- Carries the moving end of an energy chain, and the clamp that grips its lines, on a travelling machine.
- Fixed to a vertical steel plate 12 mm thick. Datum: on that plate's face, level with the chain's underside, at the column's centre line.
- Chain end: 80 mm wide, its middle 74 mm out from the plate. M5 holes lie 74 out, at -2 and +14 along.
- Line clamp: M5 holes at +77 along, 78 and 98 out.
- A 92 mm hole in the plate is centred 69 mm above the datum. The hexagon of a hose fitting starts at +92 along.
- Load: about 150 N from chain and hose, in any direction, at every start and stop.
- Twelve a year.

This is a shelf on a wall, so one bend does it: 5 mm steel, laser-cut and folded to an angle.

The shelf reaches 114 mm out, to the chain's far edge. It is 104 mm long, so chain end and clamp share one flat face and the lines are not worked between two parts. It stops 7 mm short of the hose fitting's hexagon.

The flange turns down, because the big hole leaves only 23 mm of wall above the shelf. It is 60 mm deep, with two M6 screws 70 mm apart and 42 below the shelf's top.

With 150 N at 74 mm the moment is 11 N m. On 104 x 5 mm that is 26 MPa. The shelf bends 0.09 mm, and the flange, which is free from the fold down to its screws, adds 0.15, so the chain's end gives about 0.24 mm. All holes are cut in the flat, and zinc plating follows.

The model, in FreeCAD:

```python
"""Chain bracket. The origin lies on the plate's face, level with the shelf's top and 33 mm along (+y) from the brief's datum; the shelf reaches out toward -x."""

import math
import FreeCAD as App
import Part
from FreeCAD import Vector

X, Y, Z = Vector(1, 0, 0), Vector(0, 1, 0), Vector(0, 0, 1)  # into the plate, along the chain, up
CLEARANCE = {3: 3.4, 4: 4.5, 5: 5.5, 6: 6.6, 8: 9, 10: 11, 12: 14}
CELL = 40

GUIDE_20_HEIGHT = 30
BEAM_FRONT = 145
BEAM_BACK = BEAM_FRONT + CELL
COLUMN_Y = -425
BLOCK_SEAT = 2
TROLLEY_X = BEAM_BACK + GUIDE_20_HEIGHT - BLOCK_SEAT

TRACK_CHAIN_X = 139
TRACK_CHAIN_PITCH = 91
TRACK_CHAIN_WIDTH = 80
CHAIN_BRACKET_T, CHAIN_BRACKET_W, CHAIN_BRACKET_DROP = 5, 104, 60
CHAIN_BRACKET_Y = COLUMN_Y + 33

# The chain's moving pin, as the bracket has it
pin_x = TRACK_CHAIN_X - TROLLEY_X
pin_y = COLUMN_Y - 40 - CHAIN_BRACKET_Y

TRACK_CHAIN_MOVING = [Vector(pin_x, pin_y + along, 0) for along in (38, 54)]
CHAIN_BRACKET_SCREWS = [Vector(0, y, -42) for y in (-35, 35)]
TRACK_END_SCREWS = [Vector(pin_x - across, pin_y + TRACK_CHAIN_PITCH + 10 + 16, 0) for across in (4, 24)]


def folded(reach, drop, thickness, y):
    """Section of a folded sheet, with its outer corner on the y axis; the inner radius is one thickness."""
    t, r = thickness, 2 * thickness
    diagonal = math.sqrt(0.5)
    point = lambda x, z: Vector(x, y, z)
    outer_mid = point(-r + r * diagonal, -r + r * diagonal)
    inner_mid = point(-r + t * diagonal, -r + t * diagonal)
    edges = [
        Part.LineSegment(point(reach, 0), point(-r, 0)).toShape(),
        Part.Arc(point(-r, 0), outer_mid, point(0, -r)).toShape(),
        Part.LineSegment(point(0, -r), point(0, -drop)).toShape(),
        Part.LineSegment(point(0, -drop), point(-t, -drop)).toShape(),
        Part.LineSegment(point(-t, -drop), point(-t, -r)).toShape(),
        Part.Arc(point(-t, -r), inner_mid, point(-r, -t)).toShape(),
        Part.LineSegment(point(-r, -t), point(reach, -t)).toShape(),
        Part.LineSegment(point(reach, -t), point(reach, 0)).toShape(),
    ]
    return Part.Face(Part.Wire(edges))


reach = TRACK_CHAIN_X - TRACK_CHAIN_WIDTH / 2 - TROLLEY_X
section = folded(reach, CHAIN_BRACKET_DROP, CHAIN_BRACKET_T, -CHAIN_BRACKET_W / 2)
bracket = section.extrude(Y * CHAIN_BRACKET_W)

holes = [Part.makeCylinder(CLEARANCE[5] / 2, CHAIN_BRACKET_T, p, -Z) for p in TRACK_CHAIN_MOVING + TRACK_END_SCREWS]
holes += [Part.makeCylinder(CLEARANCE[6] / 2, CHAIN_BRACKET_T, p, -X) for p in CHAIN_BRACKET_SCREWS]

result = bracket.cut(holes)
Part.show(result)
```
